This gear links the second and third reductions of a greased actuator train. It turns free on a 1.5 mm steel pin at about 700 rpm. Measure heights from the gear floor.

A fixed hood round the pin's axis, 6.2 mm across, stands up to 3.3 mm. A 3.6 mm boss goes on to 6.15 mm and holds the pin. The upper boss begins at 11.0 mm.

The driver has 11 teeth, module 0.3, shift +0.4. It is 9.2 mm away, from 1.35 to 3.55 mm, and a wide wheel below it rises to 1.5 mm. Reduction is 49:11, force 6.8 N. The driven wheel has 35 teeth, module 0.4, shift +0.12. It is also 9.2 mm away, from 8.3 to 10.8 mm, and its hub, 6.8 mm across, starts at 3.6 mm. Reduction is 35:10, force 25 N at stall.

All teeth have 20° pressure angle. Allow for damp. 10,000 a year.

The hood stands where a plain compound gear would have its middle. So the part becomes a top hat: a brim of 49 teeth low down, a hollow crown over the hood, and a 10-tooth pinion on top.

The hollow is 6.8 mm wide at its mouth, which leaves 0.3 mm round the hood, and 4.4 mm deep. Its roof runs on the boss. The bore above it is 4.65 mm long, three pin diameters, which keeps the brim from tilting.

The brim is 1.3 mm thick and stays below the neighbour's hub. The crown ends 5.9 mm above the brim's underside, 0.6 mm short of the driven wheel.

At 25 N on module 0.4 teeth I want glass-filled nylon. The brim's teeth are thinned by 0.06 mm to leave room for swelling. Both toothed rings and the bore form in one mould half. The gate is in a 0.4 mm dimple under the brim.

The part in CadQuery (millimetres):

```python
"""Second gear. A top hat: its crown stands over the fixed hood. z = 0 is the brim's underside, 1.8 above the gear floor."""

import math
import cadquery as cq

DRAFT = 0.5
STAGES = (
    (0.3, 10, 0.4, 50, -0.4),
    (0.3, 11, 0.4, 49, 0.3),
    (0.4, 10, 0.4, 35, 0.12),
    (0.5, 11, 0.3, 32, 0.24),
)
PRESSURE_ANGLE, TOOTH_THINNING, WHEEL_THINNING = 20, 0.02, 0.06
FLANK_DEPTH = 2.05
PINION_DEPTH = 2.3
WHEEL_DEPTH = 2.4
PIN_D = 1.5
GEAR_BORE = PIN_D + 0.04  # formed on a ground core pin; more play would show as backlash at the actuator's output
END_FLOAT = 0.2
HUB_GAP = 0.05
PIN_BOSS_Z = 33.7  # underside of the upper boss; this and SECOND_Z count from 22.7 below the gear floor
SECOND_Z, SECOND_WHEEL, HAT_R, HAT_T, HAT_ROOM, HAT_H = 24.5, 1.3, 4.5, 1.1, 4.4, 5.9
SECOND_H = PIN_BOSS_Z - END_FLOAT + HUB_GAP - SECOND_Z
GATE_DIMPLE_D = 1.6
SECOND_GATE = (4.8, 0.4)


def polar(radius, degrees):
    return radius * math.cos(math.radians(degrees)), radius * math.sin(math.radians(degrees))


def tip_radius(module, teeth, shift):
    return module * (teeth / 2 + 1 + shift)


def toothed(module, teeth, shift, thinning, depth, turn=0):
    """Outline of an involute gear with round roots; a tooth points along turn."""
    alpha = math.radians(PRESSURE_ANGLE)
    base, tip = module * teeth / 2 * math.cos(alpha), tip_radius(module, teeth, shift)
    root = tip - depth * module
    foot = max(base, tip - FLANK_DEPTH * module)
    flank = foot + 0.4 * (tip - foot)
    thickness = module * (math.pi / 2 + 2 * shift * math.tan(alpha)) - thinning

    def half(radius):
        roll = math.acos(base / radius)
        return math.degrees(thickness / (module * teeth) + math.tan(alpha) - alpha - math.tan(roll) + roll)

    pitch = 360 / teeth
    outline = cq.Workplane("XY").moveTo(*polar(foot, turn - half(foot)))
    for k in range(teeth):
        middle = turn + k * pitch
        outline = (
            outline
            .threePointArc(polar(flank, middle - half(flank)), polar(tip, middle - half(tip)))
            .threePointArc(polar(tip, middle), polar(tip, middle + half(tip)))
            .threePointArc(polar(flank, middle + half(flank)), polar(foot, middle + half(foot)))
            .threePointArc(polar(root, middle + pitch / 2), polar(foot, middle + pitch - half(foot)))
        )
    return outline.close()


def pinion_of(stage, depth=PINION_DEPTH):
    return toothed(*STAGES[stage][:3], TOOTH_THINNING, depth)


def wheel_of(stage):
    """A wheel, with a gap toward -x."""
    module, _, _, teeth, shift = STAGES[stage]
    return toothed(module, teeth, shift, WHEEL_THINNING, WHEEL_DEPTH, 180 + 180 / teeth)


def gate_dimple(gate, face=0, way=1):
    """The hollow in which a gear's gate is torn off; it goes from the face at that height up or down into the gear."""
    radius, depth = gate
    plane = cq.Plane(origin=(radius, 0, face), xDir=(1, 0, 0), normal=(0, 0, way))
    return cq.Workplane(plane).circle(GATE_DIMPLE_D / 2).extrude(depth, taper=15)


hat = (
    cq.Workplane("XY", origin=(0, 0, SECOND_WHEEL))
    .circle(HAT_R)
    .extrude(HAT_H - SECOND_WHEEL, taper=DRAFT)
)
room = cq.Workplane("XY").circle(HAT_R - HAT_T).extrude(HAT_ROOM, taper=DRAFT)
bore = cq.Workplane("XY").circle(GEAR_BORE / 2).extrude(SECOND_H)

gear = (
    wheel_of(1)
    .extrude(SECOND_WHEEL)
    .union(hat)
    .faces(">Z")
    .edges()
    .fillet(0.6)
    .union(pinion_of(2).extrude(SECOND_H))
    .cut(room)
    .cut(bore)
    .cut(gate_dimple(SECOND_GATE))
)

result = gear
```
